Mount a foam fin on a drone's tail so that it can be unscrewed. Coordinates in mm: x aft from the nose, y from the centre line, z up from the belly.

The fin's root lies at z 115, from x 1116 to 1277, with a symmetrical section 8% thick, to which a wedge is added that leaves the trailing edge 3 mm blunt; at its thickest the root is 13.8 mm. A 6 mm carbon tube stands in it at x 1196 and needs its foot at z 107. Below, the tail offers two round pads, 8.3 and 8.2 across on top, at x 1134 and 1220, z 98. M3 screws come up through them to z 103.5.

The elevator's linkage moves in between: a rod at y −9.5, up to z 110 ahead of x 1240, and a horn at y −6.5 to −4.5 that rises to z 113 near x 1256.

In a side gust at 150 km/h the fin takes 21 N, 90 above its root. One per aircraft, 6,000 a year.

Screws cannot hold in foam, so the shoe grips the fin's root in a glued cup and carries the threads itself. Injection-moulded PA6-GF30 gives thin walls and stiff posts in one piece.

The cup has a 3 mm floor and walls of about 2 mm that rise from the nose to z 136 near x 1234. It stops at x 1240, as the elevator's horn would strike a longer floor.

Two posts, 9 mm across at the floor, reach down to the pads and lift the cup over the linkage. Each takes a heat-set M3 insert in a 4 mm hole, 6 deep. The gust's moment about the pads is 21 × 107 = 2.2 N m; shared by two posts that can pry on a radius of 4.1 mm, the pads' edge, it pulls each screw with about 270 N.

A third boss holds the fin's tube in a socket 8 mm deep, so the tube and not the foam carries the bending into the shoe. Posts have 1° of draft.

The model, in build123d:

```python
"""Fin shoe."""

import math
from build123d import *

RIB_DRAFT = 0.7
GLUE = 0.1
FOAM_EDGE = 3  # blunt trailing edges
POSTS_X = (1134, 1220)
POST_D = 9
POST_Z = 98
FIN_Z = 115
FIN_LE = 1116
FIN_TE = 1277
FIN_SWEEP = 0.385
FIN_THICK = 0.08
FIN_SPAR = (6, 4, 76)
FIN_SPAR_X = 1196
FIN_SOCKET = 8
SHOE_Z, SHOE_EDGE = 112, [(1108, 115.5), (1180, 133), (1234, 136), (1240, 131)]
CUT = Mode.SUBTRACT


def rod(start, end, d, mode=Mode.ADD, draft=0.0, on=Location()):
    """A round boss or hole, d across at its start; draft narrows it towards its end."""
    way = Vector(end) - Vector(start)
    plane, narrow = Plane(start, z_dir=way), way.length * math.tan(math.radians(draft))
    add(on * (Solid.make_cone(d / 2, d / 2 - narrow, way.length, plane) if draft else Solid.make_cylinder(d / 2, way.length, plane)), mode=mode)


def prism(points, way):
    return Solid.extrude(Face(Wire.make_polygon(points)), way)


def side_view(points, half):
    """An outline of (x, z), as a slab from -half to half across."""
    return prism([(x, -half, z) for x, z in points], (0, 2 * half, 0))


def foil_height(s, chord, camber, thick, side):
    """Height of a NACA four-digit section over its chord line, at the share s of the chord."""
    mean = camber * (s * (0.8 - s) / 0.16 if s < 0.4 else (0.2 + 0.8 * s - s * s) / 0.36)
    half = 5 * thick * (0.2969 * math.sqrt(s) - 0.126 * s - 0.3516 * s ** 2 + 0.2843 * s ** 3 - 0.1036 * s ** 4)
    return chord * mean + side * (chord * half + FOAM_EDGE / 2 * s)


def foil(nose, chord, camber, thick, up=(0, 0, 1), grow=0.0):
    """The outline of an aerofoil; grow lays a skin of that thickness on it."""
    edges = []
    for side in (1, -1):
        spot = lambda s: Vector(nose) + Vector(s * chord, 0, 0) + Vector(up) * foil_height(s, chord, camber, thick, side)
        points = [spot(0) - Vector(grow, 0, 0)]
        for s in [(k / 12) ** 2 for k in range(1, 13)]:
            along = (spot(s) - spot(s - 1e-5)).normalized()
            points.append(spot(s) + (Vector(up) * along.X - Vector(along.dot(Vector(up)), 0, 0)) * (side * grow))
        edges.append(Edge.make_spline(points, parameters=list(range(13))))
    return Wire([*edges, Edge.make_line(edges[0] @ 1, edges[1] @ 1)])


def fin_foil(z, back=0.0, share=1.0, grow=0.0):
    nose = FIN_LE + FIN_SWEEP * (z - FIN_Z)
    return foil((nose + back, 0, z), FIN_TE - nose - 1.9 * back, 0, FIN_THICK * share, (0, 1, 0), grow)


root = lambda z, grow: fin_foil(FIN_Z, grow=grow).translate((0, 0, z - FIN_Z))
with BuildPart() as shoe:
    add(Solid.make_loft([root(SHOE_Z, 2.6), root(138, 2.1)]))
    add(side_view([(SHOE_EDGE[0][0], SHOE_Z - 1), *SHOE_EDGE, (SHOE_EDGE[-1][0] + 0.3, SHOE_Z - 1)], 20), mode=Mode.INTERSECT)
    add(Solid.make_loft([root(FIN_Z, GLUE), root(140, 0.5)]), mode=CUT)
    for x in POSTS_X:
        rod((x, 0, SHOE_Z), (x, 0, POST_Z), POST_D, draft=1)
        rod((x, 0, POST_Z), (x, 0, POST_Z + 6), 4, CUT)  # for a heat-set insert
        rod((x, 0, POST_Z + 6), (x, 0, SHOE_Z + 1), 3.4, CUT, RIB_DRAFT)
    rod((FIN_SPAR_X, 0, SHOE_Z), (FIN_SPAR_X, 0, FIN_Z - FIN_SOCKET - 2), POST_D + 0.6, draft=1)
    rod((FIN_SPAR_X, 0, FIN_Z - FIN_SOCKET), (FIN_SPAR_X, 0, FIN_Z + 1), FIN_SPAR[0] + GLUE, CUT, -RIB_DRAFT)

result = shoe.part
```
